- Inside the leading edge of a drone's left foreplane, this piece joins the upper and lower skins and locates one on the other.
- Datum: x outboard from the aircraft's centreline, y aft from its nose, z up from the chord plane, where the skins part.
- Skins: polycarbonate, 1.6 mm thick. The leading edge runs straight from x 171, y 283 to x 598, y 322.
- The section is arched above (crest 17.5 mm at x 200, 13 at x 600) and nearly flat below, at z −5.5.
- A rib ends at x 168. Another, at x 420, starts 18 mm behind the leading edge. The tip's rounding begins at x 600.
- The foreplane half carries about 50 N in level flight, in sun and rain.
- Needed: 60 a year.

Two thin edges that only butt together would peel, so the joint needs a strip that overlaps both. Polycarbonate grows with heat just as the skins do, and sheet 0.8 mm thick can be formed to the nose's own shape.

The strip runs from x 171 to 598, clear of the inner rib and short of the tip's rounding. It reaches about 10 mm behind the leading edge above and 12.7 mm below, which leaves 5.3 mm to the next rib.

It seats in the very nose with 0.16 mm of paste. On the flanks, where the walls of formed skins stray, it leaves more: at the rear edges about 0.3 mm above and 0.5 mm below. So the nose does the locating and the paste takes up the error.

The section is arched above and flat below, so a strip cut off square would have one flank without draft. Its rear edges lie in a plane leaned by 11°, which lets both flanks come off the tool.

The part in CadQuery (millimetres):

```python
"""Left canard lap. It isn't drawn in the aircraft's datum: the origin is the middle of the leaned plane of its rear edges, x runs outboard along the leading edge, y up and z ahead."""

import math
import cadquery as cq

SIDES = (1, -1)  # upper and lower
HULL_WALL = 1.6
OVER = 0.02  # a section runs this far past the parting
ARCHED_NOSE, FLAT_NOSE = (0.4, 0.5, 0.4), (0.13, 0.6, 0.33)  # crest along the chord; pull of the nose up and aft
TAIL_R = 2.8  # the rounded trailing edge of the canards
TAIL_FILL = {1: 0.3, -1: 0.45}  # the room in a rounded trailing edge is so much more pointed, which keeps the wall even
CANARD_TIP = 617
CANARD_BOTTOM = 5.5
CANARD = [(60, 274, 448, 19, CANARD_BOTTOM, 388, 13, 4), (200, 286, 448, 17.5, CANARD_BOTTOM, 390, 12, 4), (555, 318, 447, 13.5, CANARD_BOTTOM, 396, 9.5, 3),
          (600, 322, 447, 13, CANARD_BOTTOM, 397, 9, 3), (607, 323, 447, 12, 5.3, 397, 8.5, 3), (612, 324, 446, 10, 4.7, 397, 7.5, 3),
          (615.5, 326, 445, 7, 3.7, 397, 5.5, 2.9), (CANARD_TIP, 328, 444, 2.8, 2.8, 397, 2.8, 2.6)]
LAP, FORMED_LAP_T = 12, 0.8
LAP_BOND, LAP_EASE = 0.16, 0.35  # a lap seats in the very nose, and has up to so much more paste on its flanks, where the skins' walls stray
LAP_DEPTH = HULL_WALL + LAP_BOND
LAP_ENDS = (171, 598)
LAP_LEAN = 11  # lean that gives both flanks draft


def blend(rows, at):
    """The row at that station, on curves that pass through the given rows and never overshoot them."""
    steps = [b[0] - a[0] for a, b in zip(rows, rows[1:])]
    rates = [[(v - u) / h for u, v in zip(a, b)] for a, b, h in zip(rows, rows[1:], steps)]
    inner = [[3 * (g + h) / ((2 * h + g) / p + (h + 2 * g) / q) if p * q > 0 else 0 for p, q in zip(a, b)] for a, b, g, h in zip(rates, rates[1:], steps, steps[1:])]
    slopes = [rates[0], *inner, rates[-1]]
    k = max(0, min(len(steps) - 1, sum(r[0] <= at for r in rows) - 1))
    t, h = (at - rows[k][0]) / steps[k], steps[k]
    return [(1 + 2 * t) * (1 - t) ** 2 * a + t * (1 - t) ** 2 * h * p + t * t * (3 - 2 * t) * b + t * t * (t - 1) * h * q
            for a, b, p, q in zip(rows[k], rows[k + 1], slopes[k], slopes[k + 1])]


def foil_section(row, side):
    """Control points of the three cubics of one side of an aerofoil: nose, back, tail."""
    x, lead, trail, crest, depth, start, thick, round_tail = row
    high = crest if side > 0 else depth
    thick = min(thick, high)
    share, rise, sweep = FLAT_NOSE if side < 0 and depth < crest else ARCHED_NOSE
    peak = lead + (start - lead) * share
    run = (start - peak) / 3
    slope = min(max(thick - round_tail, 0) / (trail - start), 0.7 * (high - thick) / run)
    nose = [(lead, -OVER), (lead, high * rise), (lead + (peak - lead) * sweep, high), (peak, high)]
    back = [(peak + run, high), (start - run, thick + slope * run), (start, thick)]
    reach = trail - start - 1.5 * round_tail ** 2 / TAIL_R
    tail = [(start + reach, thick - slope * reach), (trail, round_tail - TAIL_FILL[side]), (trail, -OVER)]
    return [cq.Vector(x, y, side * z) for y, z in nose + back + tail]


def control_points(at, side, depth):
    """A section of the surface that lies depth under the canard's."""
    points, before, after = (foil_section(blend(CANARD, min(max(at + step, CANARD[0][0]), CANARD[-1][0])), side) for step in (0, -0.2, 0.2))
    spans = [b - a for a, b in zip(before, after)]
    legs = [b - a for a, b in zip(points, points[1:])]
    shifts = []
    for k, span in enumerate(spans):
        a, b = (leg.cross(span).normalized() * side for leg in (legs[max(k - 1, 0)], legs[min(k, len(legs) - 1)]))
        shifts.append((a + b) * (depth / (1 + a.dot(b))))
    lead = sum(shift.x for shift in shifts) / len(shifts)
    return [p + shift + span * ((lead - shift.x) / span.x) for p, shift, span in zip(points, shifts, spans)]


def nose_lap_seat():
    """The plane in which the nose lap ends; x runs along the leading edge, and z ahead."""
    inner, outer = (cq.Vector(x, blend(CANARD, x)[1] + LAP, 0) for x in LAP_ENDS)
    ahead = (outer - inner).cross(cq.Vector(0, 0, 1)).normalized()
    return cq.Plane((inner + outer) * 0.5, outer - inner, ahead - cq.Vector(0, 0, math.tan(math.radians(LAP_LEAN))))


def foil_room(depth):
    """The room for a lap between both skins over its span, as far as the start of the tail."""
    def section(at):
        upper, lower = ([p - cq.Vector(0, LAP_EASE, 0) for p in control_points(at, side, depth + LAP_EASE)] for side in SIDES)
        nose = (upper[0] + lower[0]) * 0.5
        upper, lower = ([nose, *(cq.Vector(nose.x, p.y, p.z) for p in points[1:])] for points in (upper, lower))
        return cq.Wire.assembleEdges([
            cq.Edge.makeBezier(upper[0:4]),
            cq.Edge.makeBezier(upper[3:7]),
            cq.Edge.makeLine(upper[6], lower[6]),
            cq.Edge.makeBezier(lower[3:7][::-1]),
            cq.Edge.makeBezier(lower[0:4][::-1]),
        ])

    marks = [row[0] for row in CANARD]
    return cq.Solid.makeLoft([section(at) for before, at, after in zip([0, *marks], marks, [*marks[1:], 2000])
                              if after > LAP_ENDS[0] - LAP and before < LAP_ENDS[1] + LAP], True)


def nose_room(depth, beyond=0):
    """The leading edge's room at that depth, standing on the plane in which its lap ends."""
    length = LAP_ENDS[1] - LAP_ENDS[0] + 2 * beyond
    room = foil_room(depth).moved(cq.Location(nose_lap_seat()).inverse)
    return cq.Workplane(obj=room).intersect(cq.Workplane().box(length, 100, 50, centered=(True, True, False)))


result = nose_room(LAP_DEPTH).cut(nose_room(LAP_DEPTH + FORMED_LAP_T, 1))
```
